One pin carries all the thrust between a slide's table and its ball nut. Heights start at the floor of the nut's cross hole.

- Nut: hole 8 H7, from 0 to 3 mm, in steel.
- Table: hole 8 H7 in aluminium, from 3 mm up to a seat at 12.7 mm. Above the seat a recess 10 mm across opens into a channel floor at 14.5 mm, where a plastic part lies on top.
- Thrust: 750 N peak, reversing.
- Play between nut and table along the slide: 0.03 mm at most.
- The pin must not push the nut sideways or bear on the floor of its hole.
- It goes in from above, must not work loose, and has to come out again for a new screw.
- Yearly need: 5,000.

The play limit of 0.03 mm settles this part: the pin has to be tight in the table and just free in the nut, so it is ground in two diameters. It is turned from tempered 42CrMo4.

- The tip is 7.99 mm js6, which gives 0.006 to 0.03 mm of play in the nut. The shank is 8.02 mm and is pressed into the table.
- A head of 9.5 x 1.5 mm stops on the seat and holds the tip 0.3 mm off the nut's floor. Its top ends 0.3 mm below the channel.
- With its chamfer the tip bears over 2.4 mm: 750 / (8 x 2.4) = 39 MPa in the nut. In the aluminium, bending included, the peak is about 60 MPa.
- A neck of 7.4 mm under the head lets the grinding wheel run out.
- An M4 thread in the head takes a puller.

The part in build123d (millimetres):

```python
"""Nut stud, head up, with its tip on z = 0, which is 0.3 mm above the floor of the nut's hole.

AXIS_Z, CHANNEL_Z, STUD_Z and STUD_SEAT_Z are heights above the slide's underside.
"""

from build123d import *

AXIS_Z = 30  # height of the screw
PITCH = {3: 0.5, 4: 0.7, 5: 0.8, 6: 1.0, 8: 1.25}  # ISO metric coarse threads
LEAD_IN = 0.3
CHANNEL_Z = 54.5
NUT_D = 26
STUD_D, STUD_IN, STUD_PRESS, STUD_PLAY = 8, 3, 0.02, 0.01  # 8 H7 in table and nut; the ground stud is tight in the one, g6 in the other
STUD_HEAD_D, STUD_HEAD, STUD_GAP = 9.5, 1.5, 0.3  # its head holds the tip off the floor of the nut's hole
STUD_Z, STUD_SEAT_Z = AXIS_Z + NUT_D / 2 - STUD_IN + STUD_GAP, CHANNEL_Z - STUD_GAP - STUD_HEAD
PULLER_THREAD = 6
PULLER_DRILL = 8


def outline(corners):
    """A face from corners (u, v) or (u, v, radius), given counter-clockwise."""
    with BuildSketch() as face:
        Polygon(*[c[:2] for c in corners], align=None)
        for u, v, *radius in corners:
            if radius:
                fillet(face.vertices().sort_by_distance((u, v, 0))[0], radius[0])
    return face.sketch


def turned(half):
    """A solid of revolution about z from corners (radius, z)."""
    with BuildPart() as solid:
        with BuildSketch(Plane.XZ):
            add(outline(half))
        revolve(axis=Axis.Z)
    return solid.part


def tapped(d, thread, drill):
    """The room of a blind thread with its core hole, down from z = 0."""
    core = (d - PITCH[d]) / 2
    return turned([(0, -drill), (core, -drill), (core, -thread), (d / 2, -thread), (d / 2, -LEAD_IN), (d / 2 + LEAD_IN, 0), (0, 0)])


STUD_SHANK = STUD_SEAT_Z - STUD_Z
STUD_L, STUD_NECK = STUD_SHANK + STUD_HEAD, (7.4, 1)  # the neck, across and long, is the run-out for the grinding wheel

tip, shank, neck, head, c = (STUD_D - STUD_PLAY) / 2, (STUD_D + STUD_PRESS) / 2, STUD_NECK[0] / 2, STUD_HEAD_D / 2, LEAD_IN
with BuildPart() as stud:
    add(turned([(0, 0), (tip - c, 0), (tip, c), (tip, STUD_IN), (shank, STUD_IN + c), (shank, STUD_SHANK - STUD_NECK[1]),
                (neck, STUD_SHANK - STUD_NECK[1]), (neck, STUD_SHANK), (head, STUD_SHANK), (head, STUD_L - c), (head - c, STUD_L), (0, STUD_L)]))
    with Locations((0, 0, STUD_L)):
        add(tapped(4, PULLER_THREAD, PULLER_DRILL), mode=Mode.SUBTRACT)

result = stud.part
```
